- Job: the mounting flange and front bearing seat of a 65 kg servo motor. All dimensions from the flange face, z backward.
- Machine side: spigot 180 j6 x 4, flange 196 square, four 14 mm holes at 45° on a 215 circle. M12 bolt heads need tool access from behind.
- Housing: face at z 36, bore 173 and 6 deep, eight M8 threads at (±88, ±49) and (±49, ±88). Screws go in from the front and must end below the flange face.
- Bearing 85 x 19 at z 14 to 33, held from the front by a cap: flange 113 seated at z 7, four M5 at 45° on a 96 circle.
- Coil heads fill radius 58 to 82 from z 27.6 back.
- Carries 280 N·m peak; coolant mist outside, dry inside.
- Needed: 1,500 a year.

Pockets on both faces and a modest volume suit a gravity die casting in A356, with the fits turned afterwards. The die parts at the back of the 13 mm flange, where the outline is largest.

A web from z 8 to 15 joins the flange to a bearing hub of 108. Eight ribs stiffen it and stop at z 23, which leaves 4.6 to the coil heads. The hub reaches into the space inside the coils, so the bearing adds little length. The bearing's shoulder lies at z 33.1, 0.1 behind the ring.

The M8 heads sit in 14 mm counterbores 8.6 deep, so an 8 mm head ends 0.6 below the face. Behind the flange the corners are cut away for the fixing bolts. The housing register is 172.96, with an O-ring groove 1.5 deep for a 2 mm cord. An M8 thread in each side takes a lifting eye.

The part in CadQuery (millimetres):

```python
"""Front shield."""

import math
import cadquery as cq

HALF = 98  # half the width of flange and housing, and the height of the axis
DRAFT, CORE_DRAFT = 1, 2  # degrees on the castings
STOCK = 1.5  # machining stock on the castings
LEAD_IN = 0.5
GROOVE_W = 2.7
GROOVE_DEEP = 1.5
THREADS = {3: (0.5, 2.5, 3.4), 4: (0.7, 3.3, 4.5), 5: (0.8, 4.2, 5.5), 8: (1.25, 6.8, 9), 12: (1.75, 10.2, 13)}  # pitch, tap drill, clearance
FLANGE_T, FLANGE_R = 13, 24
SPIGOT_D, SPIGOT_H = 180, 4
FIXING_CIRCLE, FIXING_D = 215, 14
DISH_D, DISH_Z = 172, 8
RECESS = 59
RECESS_FLOOR = 95
FRONT_SCREW, FRONT_SEAT, FRONT_SINK_D = (88, 49), 8.6, 14
FRONT_EYE, EYE_DEPTH = (38, 19), 14  # M8 lifting threads: across the side, along the axis
FRONT_WEB_Z, FRONT_HUB_D, FRONT_HUB_Z, FRONT_RIB_Z = 15, 108, 37, 23
ROOM_D = 166  # the shields' room for the coil heads
HOUSING_FROM = 36
FRONT_REGISTER = 173
REGISTER_L = 5.5
REGISTER_PLAY = 0.04
FRONT_BEARING, FRONT_BEARING_Z = (45, 85, 19), 14  # 6209
SEAT_PLAY = 0.02
END_PLAY = 0.1
FRONT_SHOULDER_D = 77
CAP_D = 113
CAP_TO = 7
CAP_CIRCLE = 96
CAP_THREAD = 15


def polar(radius, angle):
    return radius * math.cos(math.radians(angle)), radius * math.sin(math.radians(angle))


def slope(angle, length):
    return length * math.tan(math.radians(angle))


def ring_of(diameter, count=4, start=45):
    return [polar(diameter / 2, start + 360 * k / count) for k in range(count)]


def eight_of(x, y):
    return [(x, y), (y, x), (-y, x), (-x, y), (-x, -y), (-y, -x), (y, -x), (x, -y)]


def turned(*points):
    """A round body from (radius, z) points; a third number rounds that corner."""
    outline = [p[:2] for p in points]
    half = cq.Sketch().polygon(outline + outline[:1])
    for p in points:
        if len(p) > 2:
            half = half.reset().vertices(cq.selectors.NearestToPointSelector((p[0], p[1], 0))).fillet(p[2])
    return cq.Workplane("XZ").placeSketch(half.reset()).revolve(360, (0, 0, 0), (0, 1, 0))


def groove(diameter, z):
    """Section points of an O-ring groove from z on, in a register of that diameter."""
    floor = round(diameter, 1) / 2 - GROOVE_DEEP
    return [(diameter / 2, z), (floor, z), (floor, z + GROOVE_W), (diameter / 2, z + GROOVE_W)]


def drill_depth(size, depth):
    return depth + 3 * THREADS[size][0]


def tapped(size, depth, point=140):
    """What drill and tap take out of a blind hole, from z = 0 down."""
    core, drilled = THREADS[size][1] / 2, drill_depth(size, depth)
    return turned((0, 1), (size / 2, 1), (size / 2, -depth), (core, -depth), (core, -drilled), (0, -drilled - slope(90 - point / 2, core)))


def rods(points, diameter, z0, z1):
    return cq.Workplane("XY", origin=(0, 0, z0)).pushPoints(points).circle(diameter / 2).extrude(z1 - z0)


def front_casting():
    """The front shield as it leaves the die, which parts at the back of the flange."""
    nose, tail, bore = -SPIGOT_H - STOCK, HOUSING_FROM + REGISTER_L + STOCK, FRONT_BEARING[1] / 2 - STOCK
    shoulder, hub, room = FRONT_BEARING_Z + FRONT_BEARING[2] - STOCK, FRONT_HUB_D / 2, ROOM_D / 2
    plate = cq.Sketch().rect(2 * HALF, 2 * HALF).vertices().fillet(FLANGE_R).reset()
    flange = (
        cq.Workplane("XY")
        .placeSketch(plate)
        .extrude(FLANGE_T + STOCK, taper=DRAFT)
        .rotate((0, 0, 0), (1, 0, 0), 180)
        .translate((0, 0, FLANGE_T))
    )
    # the housing, with a recess in each corner
    cross = (
        cq.Sketch()
        .rect(2 * HALF, 2 * RECESS)
        .rect(2 * RECESS, 2 * HALF)
        .circle(RECESS_FLOOR)
        .clean()
        .vertices("not (>X or <X or >Y or <Y)")
        .fillet(2)
        .reset()
        .vertices(">X or <X or >Y or <Y")
        .fillet(1.5)
        .reset()
    )
    housing = cq.Workplane("XY", origin=(0, 0, FLANGE_T)).placeSketch(cross).extrude(HOUSING_FROM + STOCK - FLANGE_T, taper=DRAFT)
    spigot, register = SPIGOT_D / 2 + STOCK, FRONT_REGISTER / 2 + STOCK
    casting = flange.union(housing).union(
        turned((0, nose), (spigot, nose), (spigot + 0.3, 0), (register + 0.3, HOUSING_FROM), (register, tail), (0, tail))
    )
    # the dish, with the cap's seat and the cored bore
    seat = CAP_TO - STOCK
    casting = casting.cut(
        turned((0, nose), (DISH_D / 2, nose), (DISH_D / 2 - 0.7, DISH_Z, 4), (CAP_D / 2 + 0.5, DISH_Z), (CAP_D / 2, seat), (bore, seat), (bore - 0.9, shoulder), (0, shoulder))
    )
    # the room for the coil heads, round the bearing's hub
    core = FRONT_SHOULDER_D / 2 - STOCK
    casting = casting.cut(
        turned((0, shoulder), (core - 0.2, shoulder), (core, FRONT_HUB_Z), (hub - 0.8, FRONT_HUB_Z, 2), (hub, FRONT_WEB_Z, 4), (room - 0.9, FRONT_WEB_Z, 4), (room, tail), (0, tail))
    )
    ribs = (
        cq.Workplane("XY", origin=(0, 0, FRONT_WEB_Z - 1))
        .polarArray((hub + room) / 2, 22.5, 360, 8)
        .rect(room - hub + 6, 6)
        .extrude(FRONT_RIB_Z - FRONT_WEB_Z + 1, taper=2 * CORE_DRAFT)
    )
    return casting.union(ribs)


def front_faces():
    """Turned from the front: flange face and spigot; the cap's seat and the bearing's bore."""
    spigot, bore, shoulder = SPIGOT_D / 2, (FRONT_BEARING[1] + SEAT_PLAY) / 2, FRONT_BEARING_Z + FRONT_BEARING[2] + END_PLAY
    outside = [(spigot - LEAD_IN, -SPIGOT_H), (spigot, LEAD_IN - SPIGOT_H), (spigot, 0)]
    inside = [(bore + 1, CAP_TO), (bore, CAP_TO + 1), (bore, shoulder), (FRONT_SHOULDER_D / 2, shoulder), (FRONT_SHOULDER_D / 2, FRONT_HUB_Z + 1)]
    return outside, inside


FRONT_GROOVE_Z = HOUSING_FROM + (REGISTER_L - GROOVE_W) / 2

outside, inside = front_faces()
register, tail, far = FRONT_REGISTER - REGISTER_PLAY, HOUSING_FROM + REGISTER_L, 1.5 * HALF
shield = (
    front_casting()
    .cut(turned((0, -10), (far, -10), (far, 0), *outside[::-1], (CAP_D / 2 + 3, -SPIGOT_H), (CAP_D / 2 + 3, CAP_TO), *inside, (0, FRONT_HUB_Z + 1)))
    .cut(turned((far, HOUSING_FROM), (register / 2, HOUSING_FROM), *groove(register, FRONT_GROOVE_Z), (register / 2, tail - LEAD_IN), (register / 2 - LEAD_IN, tail), (0, tail), (0, tail + 5), (far, tail + 5)))
    .cut(rods(ring_of(FIXING_CIRCLE), FIXING_D, -1, FLANGE_T + 1))
    .cut(rods(eight_of(*FRONT_SCREW), FRONT_SINK_D, -1, FRONT_SEAT))
    .cut(rods(eight_of(*FRONT_SCREW), THREADS[8][2], 0, HOUSING_FROM))
)

cap_thread = tapped(5, CAP_THREAD).rotate((0, 0, 0), (1, 0, 0), 180)
for x, y in ring_of(CAP_CIRCLE):
    shield = shield.cut(cap_thread.translate((x, y, CAP_TO)))

eye = tapped(8, EYE_DEPTH, 118).rotate((0, 0, 0), (0, 1, 0), 90).translate((HALF, -FRONT_EYE[0], FRONT_EYE[1]))
for angle in (0, 90, 180, 270):
    shield = shield.cut(eye.rotate((0, 0, 0), (0, 0, 1), angle))

result = shield
```
